Lower body of a 12 kg robotic mower, lifted by its tail. 20,000 a year; moulds may have slides. It keeps hose water out.

Millimetres; x right, y forward from the axle, ground at z 6. Positions are x/y.

- Drives: axis z 122, walls x ±128. Motors 53, their flanges 66 × 76 on the outside; M4 bolts at y ±28, 20 above and below. Tapped plates, 63 × 70 × 3, stand inside.
- Cutter at 0/155: cup 88 through the floor; six screws on 130, seat z 100.
- Caster beam, under z 87: ±104/250, ±82/290, −117/118, −117/205.
- Battery 132 × 70 at 0/267; clamp ±78/267, z 130.7.
- Main board, z 154: 0/0, ±79/−52, ±79/33, ±27/−43, ±27/33.
- Blade board, z 108: x 83 and 115, y 89 and 191.
- Cable clips, z 160: −115/−45, 60, 185.
- Lid, z 173: ±134/−75, 55, 140, 222; ±45/322; ±62/−71.
- Rocker switch −98/−82, vent 98/−82; service plug at the tail; grip switch, a strip 112 long, in the handle's open underside, its lead through the tail wall; two grommets at the nose.

So many fixing points at different heights call for one moulding. PC-ABS is tough enough for a body that is carried and knocked. Walls are 3.5 mm with one degree of draft, and slides form the openings in the sides, nose and tail.

Water decides the details. The screw holes for cutter and beam are blind, so none passes through the floor. The lid's screws stand in ears on a rim that reaches 5 mm outward, outside the sealed wall.

The boards stand on tall posts. Each is cored out from below to 13 mm under its top, which avoids a thick column that would sink, and a solid end remains between pocket and screw hole.

Behind the motors the floor rises from z 87 to 99. Low ribs cross it and frame the battery. Guides hold the tapped plates upright while the drives are bolted on.

The handle is a hollow bar across the tail, with about 36 mm for the fingers.

The model, in build123d:

```python
"""Tub."""

import math
from functools import cache
from build123d import *

PLATE_Z = 6  # the ground under the wheels
WHEEL_R = 116
AXLE_Z = PLATE_Z + WHEEL_R
PORT_D = 55
FLANGE_SIZE = (66, 76)
FLANGE_BOLTS = [(u, v) for u in (-20, 20) for v in (-28, 28)]
NUT_PLATE, NUT_PLATE_T, NUT_PLATE_SEAT = (63, 70), 3, 5  # it stands on the floor, that far inside the flange
WALL = 3.5
TUB_X, TUB_NOSE, RECESS_Y, RECESS_X = 128, 316, -65, 70
FLOOR_Z, TAIL_Z, RIM_Z, RIM_OUT = 87, 99, 173, 5
FLOOR_TOP = FLOOR_Z + WALL
TUB_DRAFT = math.tan(math.radians(1))
TUB_PLAN = [(RECESS_X, RECESS_Y, 6), (RECESS_X, -120, 6), (TUB_X, -113, 18), (TUB_X, 250, 60), (88, TUB_NOSE, 40)]
RECESS_STEPS = [(133, 4), (121, 8)]  # height, and how far the wall stands back under it
HANDLE_Y, HANDLE_W, HANDLE_Z = -125, 18, (165, 181)  # 36 for the fingers between it and the rim
GRIP_PORT = (54, RECESS_Y, 145)
SERVICE_PORT, TETHER = (-28, RECESS_Y + 8, 114), 27
LID_SCREWS = [(134, -75), (134, 55), (134, 140), (134, 222), (45, TUB_NOSE + 6), (RECESS_X - 8, RECESS_Y - 6)]
SWITCH_AT, VENT_AT = (-98, -82), (98, -82)
CHARGE_PORT = (-10, TUB_NOSE, 146)
LIFT_PORT = (10, TUB_NOSE, 146)
CLIP_X, CLIP_Z, CLIP_YS = -115, 160, (-45, 60, 185)
MAIN_AT = (0, -10, 154)
MAIN_HOLES = [(-79, -42), (79, -42), (-79, 43), (79, 43), (-27, -33), (27, -33), (-27, 43), (27, 43), (0, 10)]
BLADE_BOARD_AT = (99, 140, 108)
BLADE_BOARD_HOLES = [(x, y) for x in (-16, 16) for y in (-51, 51)]
BATTERY_Y, BATTERY_SIZE, BATTERY_Z = 267, (132, 70, 38), FLOOR_TOP + 2.2
CLAMP_X, CLAMP_Z = 78, BATTERY_Z + BATTERY_SIZE[2]
BLADE_Y = 155
CUP_R = 44
LUGS = 6
QUADRANT_SCREWS = [(-117, 118), (-117, 205)]
DRUM_Z = 100
DRUM_PCD = 130
BEAM_SCREWS = [(104, 250), (82, 290)]
PILOT = 2.8
SMALL_PILOT = 2.3
COVE, RIB_COVE = 1.5, 1.2  # radius of the inside corners between moulded walls, and at the foot of a tall rib
CUT = Mode.SUBTRACT


def tan(degrees):
    return math.tan(math.radians(degrees))


def polar(radius, degrees):
    return radius * math.cos(math.radians(degrees)), radius * math.sin(math.radians(degrees))


def both(half):
    """The right half of an outline, followed by its mirror image."""
    return [*half, *((-c[0], *c[1:]) for c in reversed(half) if c[0])]


def pairs(places):
    return [(side * p[0], *p[1:]) for p in places for side in (1, -1)]


def oblong(width, length, radius=0, at=(0, 0)):
    return [(at[0] + i * width / 2, at[1] + j * length / 2, radius) for i, j in ((1, -1), (1, 1), (-1, 1), (-1, -1))]


def outline(corners, inset=0.0, z=0.0):
    """A closed wire through corners (x, y, radius), moved inward by inset."""
    points = [Vector(c[0], c[1], z) for c in corners]
    sense = math.copysign(1, sum(a.X * b.Y - a.Y * b.X for a, b in zip(points, points[1:] + points[:1])))
    bends = []
    for k, corner in enumerate(corners):
        before, after = points[k] - points[k - 1], points[(k + 1) % len(points)] - points[k]
        u, v = before.normalized(), after.normalized()
        turn = math.atan2(u.cross(v).Z, u.dot(v))
        lead = math.tan(abs(turn) / 2)
        radius = corner[2] if len(corner) > 2 else 0
        if radius is None:
            radius = 0.47 * min(before.length, after.length) / lead
        apex = points[k] + Vector(-u.Y - v.Y, u.X + v.X) * (sense * inset / (1 + u.dot(v)))
        radius = radius and max(radius - inset * sense * math.copysign(1, turn), 0.5)
        crown = apex + (v - u).normalized() * (radius * (math.hypot(1, lead) - 1)) if radius else None
        bends.append((apex - u * (radius * lead), crown, apex + v * (radius * lead)))
    edges = []
    for (start, crown, end), following in zip(bends, bends[1:] + bends[:1]):
        if crown is not None:
            edges.append(Edge.make_three_point_arc(start, crown, end))
        edges.append(Edge.make_line(end, following[0]))
    return Wire(edges)


def prism(corners, *levels):
    """A body through an outline at several levels, each (z, inset)."""
    if len(levels) == 2 and levels[0][1] == levels[1][1]:
        return Solid.extrude(Face(outline(corners, levels[0][1], levels[0][0])), (0, 0, levels[1][0] - levels[0][0]))
    return Solid.make_loft([outline(corners, inset, z) for z, inset in levels], ruled=True)


def drafted(corners, root, tip, draft=1.0, inset=0.0):
    """An outline that narrows from the height root to the height tip."""
    return prism(corners, (root, inset), (tip, inset + abs(tip - root) * tan(draft)))


def under(line, drop=0.0, half=400):
    """All that lies under a line in the side view."""
    return Plane.YZ * prism([*line, (line[-1][0], -300), (line[0][0], -300)], (-half, drop), (half, drop))


def rod(diameter, z0, z1, at=(0, 0)):
    return Solid.make_cylinder(diameter / 2, abs(z1 - z0), Plane((*at[:2], min(z0, z1))))


def boss(diameter, root, tip, at=(0, 0), draft=0.7):
    """A drafted boss or core pin, with that diameter at its tip."""
    height = abs(tip - root)
    return Solid.make_cone(diameter / 2 + height * tan(draft), diameter / 2, height, Plane((*at[:2], root), z_dir=(0, 0, tip - root)))


def pilot(diameter, mouth, floor, at=(0, 0)):
    """A drafted hole for a thread-forming screw, with that diameter halfway down."""
    return boss(diameter - abs(floor - mouth) * tan(0.55), mouth, floor, at, 0.55)


def rib(start, end, root, tip, thickness=1.6):
    """A drafted rib from start to end, with that thickness at its tip."""
    run = Vector(*end) - Vector(*start)
    side = Vector(-run.Y, run.X).normalized() * (thickness / 2)
    corners = [tuple(p)[:2] for p in (Vector(*start) - side, Vector(*end) - side, Vector(*end) + side, Vector(*start) + side)]
    return prism(corners, (root, -abs(tip - root) * tan(0.55)), (tip, 0))


def creases(part, sense=1):
    """The sharp inside corners of a body; with sense -1 its sharp outside edges, which are the inside corners round a room."""
    normals, found = {}, []
    for face in part.faces():
        for edge in face.edges():
            normal = face.normal_at(edge @ 0.5)
            if sense * normals.setdefault(edge, normal).cross(normal).dot(edge % 0.5) > 0.5:
                found.append(edge)
    return ShapeList(found)


def circle_of(diameter, count, start=0.0):
    return [polar(diameter / 2, start + 360 * k / count) for k in range(count)]


def shifted(places, at):
    return [(p[0] + at[0], p[1] + at[1]) for p in places]


@cache
def tub_body(depth):
    """The tub without its rim, that far under its outer face. It runs on above the rim for depth > 0."""
    steps = [drafted(oblong(2 * RECESS_X - 8 - back, 40, 5, (0, RECESS_Y + back - 20)), 80, z + depth, 1, -depth - (z - 80) * TUB_DRAFT) for z, back in RECESS_STEPS]
    with BuildPart() as body:
        add(prism(both([(x, y, max(r, depth + 2 * COVE)) for x, y, r in TUB_PLAN]), *((z, depth + (RIM_Z - z) * TUB_DRAFT) for z in (80, RIM_Z + 2 * depth))))
        # The floor rises behind the motors, and the wall under the handle steps back.
        add(under([(-140, TAIL_Z + 8), (-104, TAIL_Z, 40), (-54, TAIL_Z, 10), (-42, FLOOR_Z, WALL + 2), (340, FLOOR_Z)], -depth), mode=CUT)
        if depth == WALL:
            fillet(creases(body.part, -1).filter_by_position(Axis.Z, 0, AXLE_Z), COVE)
        add([step.fillet(COVE + depth, step.edges().group_by(Axis.Z)[-1]) for step in steps], mode=CUT)
        if depth == WALL:
            fillet(creases(body.part, -1).filter_by(Axis.X).filter_by_position(Axis.Z, 0, RECESS_STEPS[0][0]), COVE)
    return body.part


HANDLE_PLAN = [*both([(RECESS_X + 3, HANDLE_Y + 4), (RECESS_X + 3, HANDLE_Y + 4 + HANDLE_W), (0, HANDLE_Y + HANDLE_W, 600)]), (0, HANDLE_Y, 600)]


def handle_body(depth):
    low, high = HANDLE_Z
    bar = prism(HANDLE_PLAN, (low - depth, depth + 0.3), (RIM_Z, depth), (high - 2 - depth, depth + 0.3), (high - depth, depth + 2))
    return bar.cut(*(Pos(side * (RECESS_X + 14 - depth), 0, 0) * prism(oblong(40, 400), (RIM_Z - depth, 0), (high + 1, -0.3)) for side in (-1, 1)))


def side_ports():
    """The motors' ports with their bolt holes, in the right wall."""
    return [MOTOR_PLACE * rod(d, -8, 2, p) for d, p in [(PORT_D, (0, 0)), *((4.5, p) for p in FLANGE_BOLTS)]]


def service_ports():
    """The port, and the hole for its plug's tether."""
    return [Pos(*SERVICE_PORT) * Rot(90, 0, 0) * s for s in (prism(oblong(20, 6, 2.5), (-6, 0), (3, 0)), rod(3.5, -6, 3, (TETHER, 0)))]


def grommet_place(port):
    """On the tub's drafted wall; z points inward."""
    x, y, z = port
    outward = math.copysign(1, y)
    return Pos(x, y - outward * (RIM_Z - z) * TUB_DRAFT, z) * Rot(90 * outward, 0, 0)


def grommet_port(port):
    return grommet_place(port) * rod(9, -2, 6)


def nut_plate_seat():
    """Two pads on the right wall, and two guides with lips that hold the nut plate upright."""
    face, edge = TUB_X - NUT_PLATE_SEAT, NUT_PLATE[1] / 2 + 0.5
    lip = face - NUT_PLATE_T - 0.4
    pads = [prism(oblong(3, 9, 0, (face + 1.5, side * FLANGE_BOLTS[1][1])), (FLOOR_Z + 1, 0), (AXLE_Z + 26, 0)) for side in (-1, 1)]
    guide = [(face + 2, edge), (lip, edge), (lip, edge - 3.5), (lip - 1.8, edge - 3.5), (lip - 1.8, edge + 1.8), (face + 2, edge + 1.8)]
    return pads + [prism([(x, side * y) for x, y in guide], (FLOOR_Z + 1, -0.2), (AXLE_Z - 12, 0)) for side in (-1, 1)]


def tall_boss(place, floor, top):
    """A hollow post, the pocket that cores it out from below, and the hole for its screw."""
    return boss(7.4, floor + 1, top, place, 1), boss(3.8, floor - 1, top - 13, place, 1), pilot(SMALL_PILOT, top, top - 11, place)


MOTOR_PLACE = Pos(TUB_X, 0, AXLE_Z) * Rot(0, 90, 0)
HALF_TURN = Rot(0, 0, 180)


@cache
def make_tub():
    plan, blade = both(TUB_PLAN), (0, BLADE_Y)
    posts = [(p, FLOOR_Z, MAIN_AT[2]) for p in shifted(MAIN_HOLES, MAIN_AT)]
    posts += [(p, FLOOR_Z, CLAMP_Z) for p in pairs([(CLAMP_X, BATTERY_Y)])]
    posts += [(p, FLOOR_Z, BLADE_BOARD_AT[2]) for p in shifted(BLADE_BOARD_HOLES, BLADE_BOARD_AT)]
    posts += [((CLIP_X, y), FLOOR_Z, CLIP_Z) for y in CLIP_YS]
    with BuildPart() as tub:
        add(tub_body(0))
        # Rim with the ears for the lid's screws, and the carrying handle
        add([drafted(plan, RIM_Z, RIM_Z - 4, 4, -RIM_OUT), drafted(plan, RIM_Z - 3, RIM_Z - 9, 3, -1.2)])
        fillet(creases(tub.part).group_by(Axis.Z)[-1], 0.8)  # a larger cove would make the rim sink
        add([handle_body(0), *(boss(7.6, RIM_Z, RIM_Z - 13, p) for p in pairs(LID_SCREWS))])
        # Seats for the motor flanges
        seat = MOTOR_PLACE * prism(oblong(*FLANGE_SIZE, 10), (-2.5, -0.2), (0, 0))
        add([seat, HALF_TURN * seat])
        add([tub_body(WALL), handle_body(WALL) & prism(oblong(2 * RECESS_X + 0.4, 400), (150, 0), (190, 0.6))], mode=CUT)
        # Posts for the boards, the battery clamp and the cable clips
        add([tall_boss(*post)[0] & tub_body(WALL / 3) for post in posts])
        add([s for post in posts for s in tall_boss(*post)[1:]], mode=CUT)
        # Bosses for the drum and the caster beam
        drum, beam = shifted(circle_of(DRUM_PCD, LUGS), blade), pairs(BEAM_SCREWS) + QUADRANT_SCREWS
        add([boss(7.5, FLOOR_Z + 1, DRUM_Z, p) for p in drum] + [boss(7.5, FLOOR_Z + 1, FLOOR_Z + 16, p) for p in beam])
        add([pilot(PILOT, DRUM_Z, DRUM_Z - 10.7, p) for p in drum]
            + [pilot(PILOT, FLOOR_Z, FLOOR_Z + 13.5, p) for p in beam] + [pilot(PILOT, RIM_Z, RIM_Z - 13, p) for p in pairs(LID_SCREWS)], mode=CUT)
        # Ribs: the battery's pocket, across the floor, and up the walls beside the motors
        width, length, _ = BATTERY_SIZE
        add([rib((side * (TUB_X - 3), 42), (side * (TUB_X - 16), 42), FLOOR_Z + 1, AXLE_Z + 28, 1.8) for side in (-1, 1)])
        fillet([edge for edge in creases(tub.part).filter_by_position(Axis.Y, 40, 44) if abs(edge.center().X) > TUB_X - 18], RIB_COVE)
        add([rib((side * (width / 2 + 1.6), BATTERY_Y - 28), (side * (width / 2 + 1.6), BATTERY_Y + 28), FLOOR_Z + 1, FLOOR_Z + 16) for side in (-1, 1)]
            + [rib((-55, BATTERY_Y + side * (length / 2 + 1.6)), (55, BATTERY_Y + side * (length / 2 + 1.6)), FLOOR_Z + 1, FLOOR_Z + 12) for side in (-1, 1)]
            + [rib((-TUB_X + 3, y), (TUB_X - 3, y), FLOOR_Z + 1, FLOOR_Z + 12) for y in (42, 72)])
        foot = prism(oblong(NUT_PLATE_T, NUT_PLATE[1] + 1, 0, (TUB_X - NUT_PLATE_SEAT - NUT_PLATE_T / 2, 0)), (FLOOR_TOP, 0), (FLOOR_TOP + COVE, 0))
        add([foot, HALF_TURN * foot], mode=CUT)  # the floor is flat under the nut plates
        add([turn * s for turn in (Pos(), HALF_TURN) for s in nut_plate_seat()])
        # Openings
        add([*side_ports(), *(HALF_TURN * s for s in side_ports()), *service_ports(), *map(grommet_port, (CHARGE_PORT, LIFT_PORT, GRIP_PORT)), rod(2 * CUP_R + 1, FLOOR_Z, FLOOR_TOP, blade)], mode=CUT)
        with BuildSketch(Plane.XY.offset(TAIL_Z)):
            with Locations(SWITCH_AT):
                Rectangle(19.2, 12.9)  # snap-in rocker switch
            with Locations(VENT_AT):
                Circle(4)
        extrude(amount=WALL, mode=CUT)
        add(drafted(oblong(27, 18, 2, SWITCH_AT), TAIL_Z + WALL + 0.5, TAIL_Z + 2.5), mode=CUT)  # the switch's claws take a wall of 2.5
    return tub.part


result = make_tub()
```
